In a plasma head, a live bar electrode of 510 × 30 mm lies potted in soft silicone in a pocket of 518 × 38 mm in a cooled aluminium wall, and this part shuts the pocket, so that the gas meets no live metal. It lies on the pocket's flat rim, held by the silicone, in a recess 527 mm long; from the pocket's middle, a nozzle plate limits it 22 mm below and the shoulder of a bush 22 mm above, and an earthed wall stands 2.5 mm in front of the rim, of which 1.0 ± 0.1 mm must stay open as the discharge gap. Argon and oxygen plasma at 600 W and 13.56 MHz burns on its face, the aluminium round it warms by up to 20 K, and 60 are needed a year.

The thickness follows from the gap: 2.5 - 1.0 = 1.5 mm. I use alumina, which insulates and withstands oxygen plasma. Its permittivity is about 10, so 1.5 mm of it takes only as much voltage as 0.15 mm of gas, and most of the voltage is left for the discharge.

The part is a flat strip of 526 × 43.5 mm without a hole, since any opening would be a path to the electrode. It laps the rim by 4 mm at the ends and 2.75 mm along the edges. It has 0.5 mm of play at each end and 0.25 mm above and below. Over 20 K the aluminium outgrows it by 526 × 16 × 10⁻⁶ × 20 = 0.17 mm, so it slides on the rim and isn't stressed.

Alumina shrinks and can warp in the kiln. I therefore have the strip sawn from plate that is already fired, and ground on both faces to hold the gap's 0.1 mm.

The model, in CadQuery:

```python
"""Dielectric. One flat strip shuts the pocket, so that the gas meets no live metal. The soft potting holds it, and it slides on the rim as the wall warms.

z = 0 is the nozzle plate's underside, 30 below the pocket's middle; x = 0 is the middle of the electrode's thickness, 6.5 behind the rim.
"""

import cadquery as cq

ELECTRODE_T = 12
ELECTRODE_Z = 30
POTTING_T = 0.5
DIELECTRIC_T = 1.5
DIELECTRIC_H = 43.5
DIELECTRIC_L = 526
RECESS_X = ELECTRODE_T / 2 + POTTING_T

strip = (
    cq.Workplane("YZ", origin=(RECESS_X, 0, ELECTRODE_Z))
    .rect(DIELECTRIC_L, DIELECTRIC_H)
    .extrude(DIELECTRIC_T)
)

result = strip
```
